Once the fitter has drawn a cooker hood's upper chimney to the ceiling, this part holds it there, carrying its 1.5 kg. With the wall face, the centreline and the chimney's top edge as datums, the chimney is 298.6 mm wide inside and has 4.2 mm holes in its sides for 3.5 mm tapping screws, 14 mm from the wall and 15 mm down; its rear flanges stop 30 mm below the top, which leaves that height free against the wall. Two 4.8 mm wall screws go in 106 mm either side of centre, and holes drilled by hand may be a few millimetres off; 30,000 a year.

With only 15 N to carry, the bracket is sized by its screws and by the space. A shallow U of 1.5 mm galvanised DX51D spans the chimney: its back lies on the wall and an ear at each end lies against the chimney's side. The gauge gives a 3.5 mm tapping screw, with its 1.3 mm pitch, a full turn of thread in the 2.6 mm pilot holes.

- The strip is 22 mm high and centred 15 mm down, so it stays 4 mm clear above and below within the free 30 mm.
- The ears reach 22 mm from the wall, 8 mm past the screws.
- The back has level slots of 16 x 9 mm. Each lets its screw sit about 5 mm to either side or 2.1 mm up or down, so the chimney hangs level on holes up to 4.2 mm out of level with each other. Slots 5.5 mm high would leave a screw only 0.35 mm up or down, and holes a few millimetres out of level would tilt the chimney.
- A 5.3 x 15 mm washer under each screw's head spans the slot wherever the screw sits. Tightened, the two screws hold the 15 N by friction, which at a coefficient of 0.15 takes 50 N of clamping from each.

A progressive die pierces the strip and forms both ears.

The part in FreeCAD (millimetres):

```python
"""Chimney bracket. z = 0 is the underside of the hood's body, 455 below the lowered chimney's top edge; y = 0 is the body's rear face, 4 in front of the wall face."""

import FreeCAD as App
import Part
from FreeCAD import Vector

WALL = 4  # wall behind the body, room for screw heads and chimney flanges
SKIN = 0.6
STRAP = 1.5
PILOT = 2.6
WALL_SLOT = (16, 9)  # room to level the chimney, spanned by a 15 mm washer
CHIMNEY_W = 304
CHIMNEY_TOP = 455
NOTCH_H = 30
SLEEVE_GAP = 1.5
UPPER_W = CHIMNEY_W - 2 * (SKIN + SLEEVE_GAP)
FLANGE_HOLE = 10
EAR_W = 22
HANGER_HOLE_X = 106

SIDES = (-1, 1)


def block(u, v, r):
    """A block from the ears' ends to v, half its width to each side, its two corners at v rounded."""
    box = Part.makeBox(2 * u, v - end, EAR_W, Vector(-u, end, z - EAR_W / 2))
    corners = [
        e
        for e in box.Edges
        if abs(e.CenterOfMass.y - v) < 1e-4 and abs(e.CenterOfMass.z - z) < 1e-4
    ]
    return box.makeFillet(r, corners)


def wall_slot(x):
    """A level slot through the wall, centred at x."""
    length, width = WALL_SLOT
    r = width / 2
    a = length / 2 - r
    top_left, top_right = Vector(x - a, 0, z + r), Vector(x + a, 0, z + r)
    low_left, low_right = Vector(x - a, 0, z - r), Vector(x + a, 0, z - r)
    outline = Part.Wire(
        [
            Part.LineSegment(low_left, low_right).toShape(),
            Part.Arc(low_right, Vector(x + a + r, 0, z), top_right).toShape(),
            Part.LineSegment(top_right, top_left).toShape(),
            Part.Arc(top_left, Vector(x - a - r, 0, z), low_left).toShape(),
        ]
    )
    return Part.Face(outline).extrude(Vector(0, WALL, 0))


# Screwed to the wall at the height wanted, it carries the upper chimney
t, u, z = STRAP, UPPER_W / 2 - SKIN, CHIMNEY_TOP - NOTCH_H / 2
end = -FLANGE_HOLE - 8

# A strip of sheet, bent at an inside radius of t
bracket = block(u, WALL, 2 * t).cut(block(u - t, WALL - t, t))

wall_slots = [wall_slot(s * HANGER_HOLE_X) for s in SIDES]
pilots = Part.makeCylinder(
    PILOT / 2, UPPER_W, Vector(-UPPER_W / 2, -FLANGE_HOLE, z), Vector(1, 0, 0)
)

result = bracket.cut(wall_slots).cut(pilots)
Part.show(result)
```
